- Lower half of a hand-worked worm gearbox. Datum: output axis at the foot; x along the worm, y towards it, z up.
- Foot: F07, four M8 studs on 70; spigot for a 55 × 3 recess.
- Quadrant: 31.9 mm journal below z = 16, 39 mm shoulder resting there; 28.5 × 2 O-ring in the journal at z = 8; teeth to radius 34.5, z = 20 to 36.
- Worm axis: y = 44, z = 28. Thrust bearings, 26 across, push outwards at x = ±28. Then bushes 12 × 16 × 8 and, from x = ±36.3, a seal and a plug, 18 × 3.
- Two M8 stop screws at x = ±25, z = 28, tips at y = -17.5, with lock nuts outside.
- A cover closes it at z = 40 and carries the upper journal.
- Loads: 9.4 kN at the teeth; 12 kN on a stop.
- Holds grease for life, outdoors. 5,000 a year.

Bearings, stops and foot belong in one casting, because the tooth force of 9.4 kN tries to part them. At this volume a die pays, so it is A380, die cast, machined on five sides and powder coated.

Walls are about 4.5 mm, with 1 to 1.5° of draft. They thicken at the worm's ends, where flat seats at x = ±28 take the thrust.

Each stop screw has 16 mm of thread in its own boss: 12 kN then gives about 40 MPa of shear. Thick corners and bosses are cored from below or above to avoid porosity. The cores beside the stop bosses end at 17.5 mm, which leaves only a thin skin to the grease room.

Two 5 mm dowels locate the cover, since it carries half the output shaft. The shaft bore runs straight through at 16 mm for both bushes, and steps to 18 mm for seal and plug. A 54.9 mm spigot centres the foot.

The part in FreeCAD (millimetres):

```python
"""Housing."""

import FreeCAD as App
import Part
from FreeCAD import Vector
from math import atan2, copysign, cos, degrees, radians, sin, sqrt, tan

STUD_CIRCLE = 70
RECESS_D = 55
RECESS_H = 3
SPIGOT_D, SPIGOT_H = RECESS_D - 0.1, RECESS_H - 0.5
MODULE = 2
TEETH = 32
WORM_D = 24
GEAR_R = TEETH * MODULE / 2
JOURNAL_D = 32
SHOULDER_D = 39
LEAD_IN = 1.2
MOUTH_R = JOURNAL_D / 2 + LEAD_IN * tan(radians(30))  # where the quadrant's O-ring enters the bore
BOX_R, BOX_FRONT, BOX_BACK, BACK_X, CORNER_R = 47, 38, 67, 40, 4
HOUSING_H, STEP_Z, STEP, WALL, DIE_DRAFT, CORE_DRAFT = 40, 17, 1.5, 4.5, 1, 1.5
WORM_Y, WORM_Z, TROUGH_R = GEAR_R + WORM_D / 2, 28, 23
THRUST_X = 28
THRUST_D = 26
THRUST_FILLET = 4
SHAFT_BORE = 16
HUB_SEAT = 16
STUD_BOSS = 15
STUD_DEPTH = 14
SEAL_BORE, SEAL_X = 18, 36.3  # seal and plug sit on this step, and the bushes are pressed flush with it
STUD_BOSS_H, CORE_SKIN = STUD_DEPTH + 5, 1.5
CORE_TOP = STUD_BOSS_H - CORE_SKIN  # cores beside the stop screws' bosses end below the grease room
CORED = [(34.5, -31, 13, 0, CORE_TOP), (37.6, -31, 6.5, 0, 24.5), (33.3, 44, 30, 90, 17), (33.3, 58, 7, 90, 24), (33.3, 31.5, 7, 90, 24.5)]
SCREWS = [(-40, -31), (40, -31), (34, 60), (-34, 60)]
DOWELS = [(-31.5, -33), (34.5, 32)]
DOWEL_SEAT = 4.97
DOWEL_DEPTH = 7.5
SCREW_THREAD = 5
SCREW_DEPTH = 11
STUD_THREAD, STOP_THREAD, STOP_X, STOP_Y, STOP_SPOT, STOP_FACE = 8, 8, 25, 17.5, 18, BOX_FRONT - 0.5
STOP_BOSS, STOP_GRIP = 14, 2 * STOP_THREAD
HUB_TOP = 53.5
SEAL_W = 3


def polar(r, angle):
    return r * cos(radians(angle)), r * sin(radians(angle))


STUDS = [polar(STUD_CIRCLE / 2, 45 + 90 * k) for k in range(4)]
STOPS = [(side * STOP_X, WORM_Z) for side in (-1, 1)]


def arc(x, y, r, start, end):
    """Three points of an arc about (x, y)."""
    return [(x + dx, y + dy) for dx, dy in (polar(r, a) for a in (start, (start + end) / 2, end))]


def corner(before, point, after, radius, inset=0.0):
    """The arc that rounds a corner of a counterclockwise outline, moved inwards by inset."""
    x, y = point
    heading = degrees(atan2(y - before[1], x - before[0]))
    turn = (degrees(atan2(after[1] - y, after[0] - x)) - heading + 180) % 360 - 180
    side = copysign(1, turn)
    dx, dy = polar(radius / cos(radians(turn / 2)), heading + turn / 2 + side * 90)
    return arc(x + dx, y + dy, radius - side * inset, heading - side * 90, heading + turn - side * 90)


def rounded(points, radius, inset=0.0):
    """A counterclockwise polygon with all its corners rounded."""
    neighbours = zip(points[-1:] + points[:-1], points, points[1:] + points[:1])
    return [corner(a, b, c, radius, inset) for a, b, c in neighbours]


def slot(start, end, r):
    """A slot between two arc centres."""
    heading = degrees(atan2(end[1] - start[1], end[0] - start[0]))
    return [arc(*end, r, heading - 90, heading + 90), arc(*start, r, heading + 90, heading + 270)]


def outline(pieces, z=0.0):
    """A closed wire at height z, of arcs (three points) and sharp corners (one point) joined by lines."""
    edges = []
    for piece, following in zip(pieces, pieces[1:] + pieces[:1]):
        points = [Vector(x, y, z) for x, y in piece]
        if len(points) == 3:
            edges.append(Part.Arc(*points).toShape())
        start = Vector(following[0][0], following[0][1], z)
        if points[-1].distanceToPoint(start) > 1e-6:
            edges.append(Part.LineSegment(points[-1], start).toShape())
    return Part.Wire(edges)


def tapered(plan, z, height, taper):
    """A drafted solid from z to z + height; plan(inset) gives its outline."""
    inset = abs(height) * tan(radians(taper))
    return Part.makeLoft([outline(plan(0), z), outline(plan(inset), z + height)], True, True)


def turned(*profile):
    """A solid of revolution about z, from (radius, z) corners."""
    points = [Vector(r, 0, z) for r, z in profile]
    face = Part.Face(Part.makePolygon(points + points[:1]))
    return face.revolve(Vector(0, 0, 0), Vector(0, 0, 1), 360)


def upright(shape):
    """Turns a shape drawn on XY onto the YZ plane."""
    return shape.rotated(Vector(0, 0, 0), Vector(1, 1, 1), 120)


def box_plan(inset=0.0):
    """The gearbox from above: square in front, round the quadrant, narrower along the worm."""
    r, x, front, back = BOX_R - inset, BACK_X - inset, inset - BOX_FRONT, BOX_BACK - inset
    corner_r, waist_r = CORNER_R - inset, 8 + inset
    waist_x = x + waist_r
    waist_y = sqrt((r + waist_r) ** 2 - waist_x ** 2)
    angle = degrees(atan2(waist_y, waist_x))
    half = [
        arc(r - corner_r, front + corner_r, corner_r, -90, 0),
        arc(0, 0, r, 0, angle),
        arc(waist_x, waist_y, waist_r, 180 + angle, 180),
        arc(x - corner_r, back - corner_r, corner_r, 0, 90),
    ]
    return half + [[(-px, py) for px, py in piece[::-1]] for piece in half[::-1]]


def box_side(inset=0.0):
    """The housing from the side: a flat foot, and a round trough under the worm."""
    r, heel = TROUGH_R - inset, WORM_Y - 3 - inset
    foot = [(-BOX_R, inset), (heel - 1, inset), (heel, WORM_Z - r), (WORM_Y, WORM_Z - r)]
    side = [
        [(WORM_Y + r + 1, HUB_TOP)],
        [(-BOX_R, HUB_TOP)],
        [foot[0]],
        corner(*foot[:3], 2),
        corner(*foot[1:], 2),
        arc(WORM_Y, WORM_Z, r, -90, 0),
    ]
    return upright(Part.Face(outline(side, -BOX_R - 1)).extrude(Vector(0, 0, 2 * (BOX_R + 1))))


def room_plan(inset=0.0):
    """The housing's mouth; the walls thicken for the shaft's bearings, the screws and the dowels"""
    side, front, pad, back, ends = BOX_R - WALL - 0.5, WALL + 2.5 - BOX_FRONT, 9.5 - BOX_FRONT, BOX_BACK - WALL, THRUST_X - 0.4
    half = [(STOP_X - 4, front), (STOP_X + 1, pad), (STOP_X + 9.5, pad), (STOP_X + 12.5, pad + 3.5), (side, pad + 3.5), (side, 4),
            (BACK_X - 7, 24), (ends, 29), (ends, back)]
    return rounded(half + [(-x, y) for x, y in half[::-1]], 3, inset)


def housing_blank():
    """The housing before any bore or hole."""
    room = tapered(room_plan, HOUSING_H, -HOUSING_H, CORE_DRAFT).common(box_side(WALL))
    bosses = []
    for x, y in STUDS:  # stud bosses, tied to the walls
        bosses.append(tapered(lambda inset: slot((x, y), (3 * x, 3 * y), STUD_BOSS / 2 - inset), 0, STUD_BOSS_H, CORE_DRAFT))
    w, d = (STOP_BOSS + 1) / 2, (2 * STOP_GRIP + 1.5) / 2
    for x, _ in STOPS:  # bosses for the stop screws' threads
        points = [(x - w, -STOP_FACE - d), (x + w, -STOP_FACE - d), (x + w, -STOP_FACE + d), (x - w, -STOP_FACE + d)]
        bosses.append(tapered(lambda inset: rounded(points, 3, inset), 0, WORM_Z + STOP_BOSS / 2 + 1, CORE_DRAFT))
    r = SHOULDER_D / 2 + 1
    bosses.append(turned((0, 0), (r + 2, 0), (r + 2, WALL), (r + 0.5, WALL + 1.5), (r, HUB_SEAT), (0, HUB_SEAT)))
    for boss in bosses:
        room = room.cut(boss)

    upper, lower = [
        tapered(lambda draft: box_plan(inset + draft), HOUSING_H, -depth, DIE_DRAFT)
        for inset, depth in ((0, HOUSING_H - STEP_Z), (STEP, HOUSING_H))
    ]
    housing = upper.fuse(lower).removeSplitter().common(box_side()).cut(room)
    housing = housing.fuse(Part.makeCylinder(SPIGOT_D / 2, SPIGOT_H, Vector(0, 0, -SPIGOT_H))).removeSplitter()

    cores = []
    for x, y, length, angle, top in CORED:
        dx, dy = polar((length - 5.5) / 2, angle)
        for cx in (x, -x):
            cores.append(tapered(lambda inset: slot((cx - dx, y - dy), (cx + dx, y + dy), 5.5 / 2 - inset), 0, top, CORE_DRAFT))
    for x, y in DOWELS:  # the thick corners without a dowel are cored from above
        cores.append(Part.makeCone(1.9, 2.3, DOWEL_DEPTH + 1, Vector(-x, y, HOUSING_H - DOWEL_DEPTH - 1)))
    for x, y in STUDS:  # and the stop screws' bosses from below
        if y < 0:
            cores.append(Part.makeCone(3.25, 2.8, CORE_TOP, Vector(x, y, 0)))
    for side in (-1, 1):
        cores.append(Part.makeCone(2, 1.5, STEP_Z + 2, Vector(side * (STOP_X - 3.5), 5.2 - STOP_FACE, 0)))
    for core in cores:
        housing = housing.cut(core)
    return housing


# a flat face for each thrust bearing
seat_h = THRUST_FILLET + 0.02
seat_plan = slot((WORM_Y, WORM_Z), (WORM_Y, 2 * HOUSING_H - WORM_Z), THRUST_D / 2 + THRUST_FILLET)
seat = Part.Face(outline(seat_plan, -seat_h)).extrude(Vector(0, 0, 2 * seat_h))
seat = upright(seat.makeFillet(THRUST_FILLET, [e for e in seat.Edges if e.BoundBox.ZLength < 1]))

cuts = [seat.translated(Vector(side * (THRUST_X - seat_h), 0, 0)) for side in (-1, 1)]
cuts.append(Part.makeCylinder(JOURNAL_D / 2, 3 * HOUSING_H, Vector(0, 0, -HOUSING_H)))
cuts.append(Part.makeCone(JOURNAL_D / 2, MOUTH_R, LEAD_IN, Vector(0, 0, HUB_SEAT - LEAD_IN)))
for x, y in STUDS:
    cuts.append(Part.makeCylinder(STUD_THREAD / 2, STUD_DEPTH, Vector(x, y, 0)))
for x, y in SCREWS:
    cuts.append(Part.makeCylinder(SCREW_THREAD / 2, SCREW_DEPTH, Vector(x, y, HOUSING_H - SCREW_DEPTH)))
for x, y in DOWELS:
    cuts.append(Part.makeCylinder(DOWEL_SEAT / 2, DOWEL_DEPTH, Vector(x, y, HOUSING_H - DOWEL_DEPTH)))
cuts.append(Part.makeCylinder(SHAFT_BORE / 2, 4 * BOX_R, Vector(-2 * BOX_R, WORM_Y, WORM_Z), Vector(1, 0, 0)))
r, mouth = SEAL_BORE / 2, SEAL_X + SEAL_W
seal = turned((0, SEAL_X), (r, SEAL_X), (r, mouth), (r + tan(radians(30)), mouth + 1), (0, mouth + 1))
for side in (-1, 1):
    cuts.append(seal.rotated(Vector(0, 0, 0), Vector(0, 1, 0), side * 90).translated(Vector(0, WORM_Y, WORM_Z)))
for x, z in STOPS:
    cuts.append(Part.makeCylinder(STOP_SPOT / 2, 2, Vector(x, -STOP_FACE, z), Vector(0, -1, 0)))
    cuts.append(Part.makeCylinder(STOP_THREAD / 2, STOP_FACE - STOP_Y, Vector(x, -STOP_FACE, z), Vector(0, 1, 0)))

housing = housing_blank()
for tool in cuts:
    housing = housing.cut(tool)

result = housing.removeSplitter()
Part.show(result)
```
